- Gives a robot's base joint its zero: a fitter lays a square against this part's outer face and turns the arm to it. Aim for 0.1°.
- It sits on the flat side of the base plate, which is 220 mm long and 35 high.
- The plate has two M6 threads, 76 mm apart, 24 mm above its underside and 18 mm deep.
- Above the plate stands a round foot of Ø208, whose skin is 6 mm behind the plate's side.
- The square needs a face that rises above the plate.
- No screw head may stand in the square's way.
- The plate's underside rests on the station, so nothing may reach below it.
- People pass close by. 400 a year.

A square finds its angle from the length it lies on. Over 100 mm, 0.1° is 0.17 mm, which a milled face holds easily, so I make the block 100 mm wide.

It is 65 mm high, from 1 mm above the plate's underside to 31 mm above its top. There the foot is 6 mm behind, so the block stands free and needs no matching curve. The play in its 6.6 mm holes lets it sit 0.3 mm lower, so an edge level with the underside could reach below it; this one stays 0.7 mm clear. The holes are 23 mm above that edge.

At 10 mm thick it takes the M6 heads in counterbores 6.5 mm deep. That leaves 3.5 mm under them and, with 20 mm screws, 16.5 mm of thread in the plate. An M6 head is up to 6 mm high, so in a 6 mm counterbore milled 0.1 mm shallow it would stand in the square's way.

I mill it from 6061-T6 flat bar. The four corners of its outline are rounded to 3 mm and the outer edges chamfered 0.5 mm, since hands pass there. The back edges stand free above the plate too, for 31 mm, so they have the same chamfer. Anodising protects the face from the square.

CAD program (CadQuery, mm):

```python
"""Zero block. A square laid on its face gives the base joint its zero.

y runs up from the base plate's underside, and z outward from the plate's side.
"""

import cadquery as cq

EDGE = 0.5
SIDE_SCREW, SIDE_SCREW_SPAN, SIDE_SCREW_HEIGHT = (6, 20), 76, 24  # hold the block to the plate's side
ZERO_BLOCK = (100, 65, 10)
ZERO_BLOCK_LIFT = 1  # its lower edge stays above the plate's underside, whatever the play in the holes
HEAD_ROOM = 0.5  # the screws' heads lie at least this far under the face
METRIC = {3: (5.5, 3, 2.5, 0.5, 3.4), 4: (7, 4, 3, 0.7, 4.5), 5: (8.5, 5, 4, 0.8, 5.5), 6: (10, 6, 5, 1, 6.6),
          8: (13, 8, 6, 1.25, 9), 12: (18, 12, 10, 1.75, 13.5)}


def clearance(d):
    return METRIC[d][4]


def counterbore(d):
    return METRIC[d][0] + 1


SIDE_HOLES = [(side * SIDE_SCREW_SPAN / 2, SIDE_SCREW_HEIGHT) for side in (-1, 1)]
ZERO_BLOCK_SINK = METRIC[SIDE_SCREW[0]][1] + HEAD_ROOM

result = (
    cq.Workplane("XY")
    .box(*ZERO_BLOCK, centered=(True, False, False))
    .translate((0, ZERO_BLOCK_LIFT, 0))
    .edges("|Z")
    .fillet(3)
    .faces("<Z or >Z")
    .edges()
    .chamfer(EDGE)  # back and front
    .faces(">Z")
    .workplane(origin=(0, 0, ZERO_BLOCK[2]))
    .pushPoints(SIDE_HOLES)
    .cboreHole(clearance(SIDE_SCREW[0]), counterbore(SIDE_SCREW[0]), ZERO_BLOCK_SINK)
)
```
